Squeezed by the palm, this part frees a valve lever from its notched ring; let go, it locks the lever against 50 N·m. From the stem axis and the lever's lower edge, it rocks on a 4 mm pin at x = 57, z = 25.2 in a channel 22 mm wide, with room for 6° of swing; its nose reaches the ring through a window in the channel's 3 mm floor, 21 mm wide and open from x = 21.5 to radius 36.5, whose sides take the load and whose outer edge stops the nose when locked; a 9 mm spring of 1 mm wire stands at x = 90 from z = 19.6 and is 21 mm long when locked. The ring has notches every 7.5° that open inward, from radius 33.9 to 36.5, its rim at z = -0.5 and its floor at -9.5; a fixed cover ends at x = 62, and a 7 mm padlock hole at x = 141, centred at z = 42.3, must block the movement from half inside this part. It works outdoors in gloved hands, 20,000 a year.

The nose hangs about 30 mm below the pin, so a 6° squeeze swings it some 3 mm inward. That decides the teeth: they point outward, stand out to radius 36.3 and clear the crests by about 0.4 mm when pressed.

Four teeth share the load, 50 000 / 35 / 4 = 357 N each. Their flanks lean 12° and the tips are bevelled by 0.4 mm, which leads them into the notches. A shoulder above backs them up.

PA6-GF30 is stiff enough for the teeth and is moulded in red, so the hand finds the part to press. The top is a crowned strip with R3.2 edges, hollow inside with 2.3 mm walls. The walls beside the nose are thicker, 3.4 mm at their top and 2.9 mm at the foot after draft, as they carry the tooth load to the lever.

A hollow peg holds the spring. The padlock's arch is open downward, so a shackle in it keeps the tail from sinking.

The model, in build123d:

```python
"""Trigger."""

from math import cos, radians, sin, tan
from build123d import *

DECK = 3
DRAFT = 1
FINE_DRAFT = 0.6
DOME_R = 40
POSITIONS = 13
TRAVEL = 90
LEG_R = (30.5, 33.7)
TOOTH_R = 36.3
TOOTH_W = 2.85
FLANK = 12
TOOTH_LEAD = 0.4
TEETH = 4
ARM_W = 27
RISE = 7
LEDGE_Z = 24.5
ROOT_X = 82
ROOT_Z = 13
GRIP_DEEP = 10.5
STRIP_W, STRIP_LEAN, STRIP_RISE, STRIP_Z, CROWN_R, STRIP_EDGE = 21.2, 10, 8.5, 30.7, 32, 3.2
JOINT_X, TRIGGER_X, LOCK_X, LOCK_D = 62, 154, 141, 7
KNEE_X = 20
SHELL = 2.3
NOSE_WALL = 3.6
LEG_DEEP = 6.5
WINDOW_X = 21.5
PIVOT_X = 57
PIVOT_Z = 25.2
PIN_D = 4
PRESS = 6
SPRING_X = 90
SPRING_Z = 19.6
SPRING_D = 9
WIRE = 1
FITTED = 21


def slope(angle):
    return tan(radians(angle))


def polar(r, angle):
    return r * cos(radians(angle)), r * sin(radians(angle))


def ledge(x, below=0):
    """A point (x, z) on the arm's upper edge, or so far below it."""
    return x, LEDGE_Z + x * slope(RISE) - below


def arm_plane(below=0):
    return Plane((0, 0, LEDGE_Z - below), x_dir=(1, 0, slope(RISE)), z_dir=(-slope(RISE), 0, 1))


STEP = TRAVEL / (POSITIONS - 1)
PIVOT = Axis((PIVOT_X, 0, PIVOT_Z), (0, 1, 0))
TRIGGER_TOP = [(WINDOW_X, 19), ledge(PIVOT_X - 4, 1.7), ledge(JOINT_X, 1.7), ledge(JOINT_X + 0.4), ledge(200)]


def turned(*points):
    """A solid of revolution about z, from (r, z) points."""
    with BuildPart() as part:
        with BuildSketch(Plane.XZ):
            Polygon(*points, align=None)
        revolve(axis=Axis.Z)
    return part.part


def peg(d, z0, z1, draft=DRAFT):
    """A round peg or core pin that is d across at z0 and narrows toward z1."""
    return turned((0, z0), (d / 2, z0), (d / 2 - abs(z1 - z0) * slope(draft), z1), (0, z1))


def above(points, z=100):
    """All that lies between a side view of (x, z) points and the height z."""
    with BuildPart() as part:
        with BuildSketch(Plane.XZ):
            Polygon(*points, (points[-1][0], z), (points[0][0], z), align=None)
        extrude(amount=100, both=True)
    return part.part


def arc_wall(radii, angle, z0, z1):
    """A piece of ring wall, centred on +x, that has its size at z0 and narrows toward z1."""
    with BuildPart() as part:
        with BuildSketch(Plane.XY.offset(z0)):
            Circle(radii[1])
            Circle(radii[0], mode=Mode.SUBTRACT)
            Polygon((0, 0), polar(99, -angle / 2), (99, 0), polar(99, angle / 2), align=None, mode=Mode.INTERSECT)
        extrude(amount=z1 - z0, taper=FINE_DRAFT)
    return part.part


def teeth(count, z0, z1, play=0):
    """The trigger's teeth, or with play the notches that take them: centred on +x, wider toward the top.
     tips and roots are bevelled, as a lead-in."""
    root, tip = LEG_R[1] + TOOTH_LEAD, TOOTH_R - TOOTH_LEAD
    w0, w1 = (TOOTH_W / 2 - (r - LEG_R[1]) * slope(FLANK) for r in (root, tip))
    side = [(LEG_R[1] - 0.6, w0 + TOOTH_LEAD), (LEG_R[1], w0 + TOOTH_LEAD), (root, w0), (tip, w1), (TOOTH_R, w1 - TOOTH_LEAD)]
    with BuildPart() as part:
        with BuildSketch(Plane.XY.offset(z0)):
            with PolarLocations(3 * play, count, -STEP * (count - 1) / 2, STEP * count):
                Polygon(*[(r, -w - play) for r, w in side], *[(r, w + play) for r, w in side[::-1]], align=None)
        extrude(amount=z1 - z0, taper=-FINE_DRAFT)
    return part.part


def bar(x0, x1, width, top, bottom, lean):
    """A round-ended bar along the arm, from `top` to `bottom` under the ledge. It is `width` wide at the ledge and widens downward by `lean`."""
    u0, u1 = x0 / cos(radians(RISE)), x1 / cos(radians(RISE))
    with BuildPart() as part:
        for below in (top, bottom):
            with BuildSketch(arm_plane(below)):
                with Locations(((u0 + u1) / 2, 0)):
                    SlotCenterToCenter(u1 - u0 - width, width + 2 * below * slope(lean))
        loft(ruled=True)
    return part.part


def spring_seat(z, way):
    """A pad with a hollow peg that enters the spring."""
    with BuildPart() as seat:
        add([peg(SPRING_D + 0.6, z - 2.4 * way, z, 3), peg(SPRING_D - 2 * WIRE - 0.4, z, z + 3 * way, 3)])
        add(peg(3.8, z + 3 * way, z - 1.2 * way, 3), mode=Mode.SUBTRACT)
    return Pos(SPRING_X, 0, 0) * seat.part


def strip(inset=0):
    """The trigger's crowned top, or the room inside it."""
    with BuildPart() as crown:
        with BuildSketch(Plane((0, 0, STRIP_Z - CROWN_R / cos(radians(STRIP_RISE))), x_dir=(0, 1, 0), z_dir=(1, 0, slope(STRIP_RISE)))):
            Circle(CROWN_R - inset)
        extrude(amount=200)
    with BuildPart() as part:
        add(bar(KNEE_X, TRIGGER_X - inset, STRIP_W - 2 * inset, -16, 8, STRIP_LEAN))
        add(crown.part, mode=Mode.INTERSECT)
        fillet(part.faces().sort_by(Axis.Z)[-1].edges(), STRIP_EDGE - inset)
    return part.part


def between(x0, x1, below):
    """The room over the arm from x0 to x1, with drafted ends."""
    (_, z0), (_, z1) = ledge(x0, below), ledge(x1, below)
    return above([(x0 + 1.5, 100), (x0, z0), (x1, z1), (x1 - 1.5, 100)], 101)


def padlock_arch():
    """The trigger's half of the padlock hole, open downward."""
    with BuildPart() as arch:
        with BuildSketch(Plane.XZ):
            with Locations(ledge(LOCK_X, -0.5)):
                Circle(LOCK_D / 2)
                Trapezoid(LOCK_D + 8 * slope(4), 4, 86, align=(Align.CENTER, Align.MAX))
        extrude(amount=99, both=True)
    return arch.part


start = JOINT_X + 0.4
pressed = [Vector(x - PIVOT_X, z - PIVOT_Z) for x, z in (ledge(ROOT_X - 1, GRIP_DEEP), ledge(200, GRIP_DEEP))]
landing = [v.rotate(Axis.Z, PRESS) + (PIVOT_X, PIVOT_Z) for v in pressed]  # the lower edge, which lands in the channel
heel = [(WINDOW_X + 2.6, 30), (WINDOW_X + 3, -1), (LEG_R[0], 0.5 - LEG_DEEP), (LEG_R[0] + 1.5, DECK + 0.5)]  # bears on the window's sides
with BuildPart() as walls:
    add(bar(0, TRIGGER_X, STRIP_W, 0, 40, -FINE_DRAFT))
    add(above(TRIGGER_TOP, -50), mode=Mode.INTERSECT)
with BuildPart() as leg:
    add([arc_wall((LEG_R[0] - 0.25, LEG_R[1] + 0.25), 60, PIVOT_Z, -LEG_DEEP), teeth(TEETH, -LEG_DEEP, 1)])
    add(arc_wall((LEG_R[0] + 1, TOOTH_R + 0.47), 60, PIVOT_Z, 0.3))  # a shoulder backs the teeth and rests on the window's edge
    add(walls.part, mode=Mode.INTERSECT)
    add(turned((TOOTH_R - 2, -LEG_DEEP), (TOOTH_R + 1, -LEG_DEEP), (TOOTH_R + 1, 3.8 - LEG_DEEP)), mode=Mode.SUBTRACT)
with BuildPart() as trigger:
    add(walls.part)
    add(bar(0, ROOT_X, STRIP_W - 2 * NOSE_WALL, 0, 40, FINE_DRAFT), mode=Mode.SUBTRACT)
    add(bar(PIVOT_X - 1, TRIGGER_X - SHELL, STRIP_W - 2 * SHELL, 0, 40, FINE_DRAFT), mode=Mode.SUBTRACT)
    add(above([*heel, (DOME_R - 2, 4.5), (ROOT_X - 7, ROOT_Z + 6), *[(v.X, v.Y) for v in landing]]), mode=Mode.INTERSECT)
    add(leg.part)
    add(arc_wall((LEG_R[0] + 1.8, TOOTH_R - 1.5), 26, PIVOT_Z, DECK), mode=Mode.SUBTRACT)  # cores the shoulder
    add(strip() & between(start, 200, 0))
    add(strip(SHELL) & between(start + SHELL, 200, 0), mode=Mode.SUBTRACT)
    add(spring_seat(SPRING_Z + FITTED, -1))
    with Locations(PIVOT.position):
        Cylinder(PIN_D / 2 + 0.1, 2 * ARM_W, rotation=(90, 0, 0), mode=Mode.SUBTRACT)
    add(padlock_arch(), mode=Mode.SUBTRACT)

result = trigger.part
```
